- Job: holds the floor and roof plates of a drone's electronics bay 40 mm apart. Six of them also carry the battery tray above the roof.
- Both plates are 3 mm thick. M3 screws come in on the spacer's axis from both ends: 7 mm deep from below, up to 8 mm from above.
- One of the seven passes a round cut-out, 9 mm across, in a circuit board. All seven are to be the same.
- Load: 4 kg of batteries on six spacers, at up to 3.4 g in flight (full thrust, tank empty), so 22 N each, with constant vibration.
- The bay is closed, but damp air can get in.
- 2,100 a year.

At 22 N the load hardly matters; length and thread decide this piece. It is turned from 6061-T6 bar, 40 mm long, and anodised against damp.

The diameter is 7 mm. That leaves 1 mm all round in the board's 9 mm cut-out, and 2 mm of wall outside the M3 thread.

Each end is tapped 9 mm deep, so the longest screw, at 8 mm, clamps before it runs out of thread. The drill goes 1.5 mm further for the tap's lead. About 19 mm stays solid in the middle, so screws from the two ends can't meet.

Both ends are alike, so it can't be fitted upside down. The outer edges have 0.5 mm chamfers, which take off the burr and let the faces sit flat on the plates.

The part in FreeCAD (millimetres):

```python
"""Spacer."""

import FreeCAD as App
import Part
from FreeCAD import Vector

BODY_GAP = 40
PITCH = {3: 0.5, 4: 0.7, 5: 0.8, 6: 1.0, 8: 1.25}
TAP_DRILL = {3: 2.5, 4: 3.3, 5: 4.2, 6: 5.0}
LEAD_IN = 0.5
SPACER_D, SPACER_TAP = 7, 9
UP = Vector(0, 0, 1)
DOWN = Vector(0, 0, -1)


def hole(shape, at, along, d, depth):
    return shape.cut(Part.makeCylinder(d / 2, depth, at, along))


def tapped(shape, at, along, size, depth):
    """A blind thread, drilled three pitches deeper."""
    shape = hole(shape, at, along, size, depth)
    return hole(shape, at, along, TAP_DRILL[size], depth + 3 * PITCH[size])


part = Part.makeCylinder(SPACER_D / 2, BODY_GAP)
part = part.makeChamfer(LEAD_IN, [e for e in part.Edges if isinstance(e.Curve, Part.Circle)])
part = tapped(part, Vector(0, 0, 0), UP, 3, SPACER_TAP)
part = tapped(part, Vector(0, 0, BODY_GAP), DOWN, 3, SPACER_TAP)

result = part
Part.show(result)
```
